Children shut this toy dinosaur's mouth by pressing its chin, so the lower jaw is the piece they touch most. It should feel cool and weighty, and be bright blue. 120,000 a year.

Datum: hinge axis and mid-plane; x rearward, z up, in mm.

- It carries a tooth insert with a floor from z = -6.1 to -4.8. Two bosses of the insert, 4.2 across with 1.55 pilots for screws 5 long, end at z = -9.3, at x = -31 and -20.
- The teeth of the insert must show above the rim.
- The head's hinge bosses, radius 6.7 about the axis, reach 18.6 to either side. The jaw swings 24° past them.
- The neck and chest come close behind the jaw when the head is lowered.
- Load: 25 N at the chin, 46 in front of the hinge.
- Keep within 50 in front of the hinge and 36 wide.

A cool, weighty chin at this volume means a zinc die casting, painted. It is an open shell with a 1 mm wall, so it draws straight up off its core. The hinge is left to the insert, which spares this casting any cross holes.

The rim follows an arc that dips to z = -4.5, only 0.3 mm above the insert's floor, so the teeth stand clear of it.

Two raised seats inside meet the insert's bosses at z = -9.3. Each is 1 mm thick over a 4.2 mm well, open below, that sinks the screw head about 1 mm into the chin. With a 5 mm screw that leaves 4 mm of thread in the insert.

The rear end stops at x = -4. It is cut to a radius of 7.25 mm about the hinge, 0.55 mm clear of the bosses, and scooped out to 11 mm radius between them for the neck and chest. A keel panel under the chin stands 0.4 mm proud.

The model, in CadQuery:

```python
"""Jaw."""

import math
import cadquery as cq

CHIN = ((-46.5, -0.1, 1.1, 0.6, 2.4, 0), (-46.2, -6.5, 7.5, 6.5, 2.4, 0), (-41.5, -11, 12, 11.8, 2.6, 0), (-35, -12.8, 13.8, 14.4, 2.8, 0),
        (-27, -13.2, 14.2, 15.7, 2.9, 0), (-17, -12.3, 13.3, 16, 2.9, 0), (-8, -11.3, 12.3, 15.7, 2.9, 0), (0, -10, 11, 15, 2.9, 0))
ZINC = 1
CLEAR = 2.2
WELL = 4.2
BARREL_R = 6.7
RIM_R, RIM_AT, JAW_END, KEEL = 68, (-25.5, 63.5), -4, ((-39, -5.5, 4), (-39, 5.5, 4), (-30, 9.6, 20), (-16, 9, 5), (-16, -9, 5), (-30, -9.6, 20))
CHIN_TOP = -1.7
HEEL_SCOOP = (0.5, 11)  # x and radius
JAW_SCREWS, JAW_SCREW_Z = (-31, -20), -10.3


def row_at(rows, t):
    """The row at t (0 to 1) on the cubic spline that the rows steer."""
    last = len(rows) - 3
    knots, t = [0, 0, 0, *range(last + 1), last, last, last], t * last
    span = min(max(int(t), 0), last - 1)
    near = list(rows[span:span + 4])
    for level in (1, 2, 3):
        for j in range(3, level - 1, -1):
            share = (t - knots[span + j]) / (knots[span + j + 4 - level] - knots[span + j])
            near[j] = [a + (b - a) * share for a, b in zip(near[j - 1], near[j])]
    return near[3]


def skin_point(rows, t, angle):
    x, low, high, half, full, lift = row_at(rows, t)
    c, s = math.cos(angle), math.sin(angle)
    k = (abs(c) ** full + abs(s) ** full) ** (-1 / full)
    return cq.Vector(x, half * c * k, (low + high) / 2 + (high - low) / 2 * (s * k + lift * (1 - (s * k) ** 2)))


def skin(rows, wall=0.0, seam=0, count=24, around=20):
    """A smooth body lofted along X; with wall, the body that lies so far inside it."""
    fine = [row_at(rows, k / 200) for k in range(201)]
    run = [0]
    for a, b in zip(fine, fine[1:]):
        run.append(run[-1] + math.hypot(b[0] - a[0], max(abs(q - p) for p, q in zip(a[1:4], b[1:4]))))
    sections = []
    for i in range(count):
        s = run[-1] * i / (count - 1)
        k = min(sum(r <= s for r in run) - 1, 199)
        t, ring = (k + (s - run[k]) / (run[k + 1] - run[k])) / 200, []
        for j in range(around):
            a = math.radians(seam + 360 * j / around)
            across = skin_point(rows, t, a + 0.02) - skin_point(rows, t, a - 0.02)
            along = skin_point(rows, t + 0.002, a) - skin_point(rows, t - 0.002, a)
            ring.append(skin_point(rows, t, a) - across.cross(along).normalized() * wall)
        if i in (0, count - 1):
            x = sum(p.x for p in ring) / around
            ring = [cq.Vector(x, p.y, p.z) for p in ring]
        way = ((ring[1] - ring[-1]) * 8 - (ring[2] - ring[-2])) * (1 / 12)
        edge = cq.Edge.makeSpline([*ring, ring[0]], tangents=[way, way], parameters=list(range(around + 1)), scale=False)
        sections.append(cq.Wire.assembleEdges([edge]))
    return cq.Workplane(obj=cq.Solid.makeLoft(sections))


def prism(points, start, end, draft=0):
    """An outline with corners (x, y, radius) at height start, drawn to end and narrowing by the draft."""
    wire = cq.Wire.makePolygon([cq.Vector(x, y, start) for x, y, _ in points], close=True)
    for x, y, radius in points:
        at = cq.Vector(x, y, start)
        corner = min(wire.Vertices(), key=lambda v: (v.Center() - at).Length)
        wire = wire.fillet2D(radius, [corner])
    return cq.Workplane("XY").add(wire).toPending().extrude(end - start, taper=draft)


def rod(at, d, start, end, draft):
    """A pin or hole, d across at start and narrowing by the draft toward end."""
    length = abs(end - start)
    tip = d / 2 - length * math.tan(math.radians(draft))
    return cq.Workplane(obj=cq.Solid.makeCone(d / 2, tip, length, cq.Vector(*at, start), cq.Vector(0, 0, end - start)))


def block(x0, x1, y0, y1, z0, z1):
    return cq.Workplane("XY", origin=(x0, y0, z0)).box(x1 - x0, y1 - y0, z1 - z0, centered=False)


room = skin(CHIN, ZINC, 90)
for x in JAW_SCREWS:
    room = room.cut(rod((x, 0), WELL + 2, JAW_SCREW_Z + ZINC, -15, -2))

above_rim = cq.Workplane("XZ").moveTo(*RIM_AT).circle(RIM_R).extrude(40, both=True)
keel = prism(KEEL, -6, -15, 3).intersect(skin(CHIN, -0.4, 90))

jaw = (
    skin(CHIN, 0, 90)
    .union(keel)
    .cut(above_rim)
    .cut(block(-60, -30, -20, 20, CHIN_TOP, 20))
    .cut(room)
)

# What the jaw's rear end gives way to: the hinge bosses, and the neck and chest as the head comes down.
jaw = (
    jaw.cut(block(JAW_END, 30, -40, 40, -15, 20))
    .cut(cq.Workplane("XZ").circle(BARREL_R + 0.55).extrude(17, both=True))
    .cut(rod((HEEL_SCOOP[0], 0), 2 * HEEL_SCOOP[1], -14, 1, -2))
)

for x in JAW_SCREWS:
    jaw = jaw.cut(rod((x, 0), WELL, JAW_SCREW_Z, -15, -2))
    jaw = jaw.cut(cq.Workplane("XY", origin=(x, 0, -15)).circle(CLEAR / 2).extrude(10))

result = jaw
```
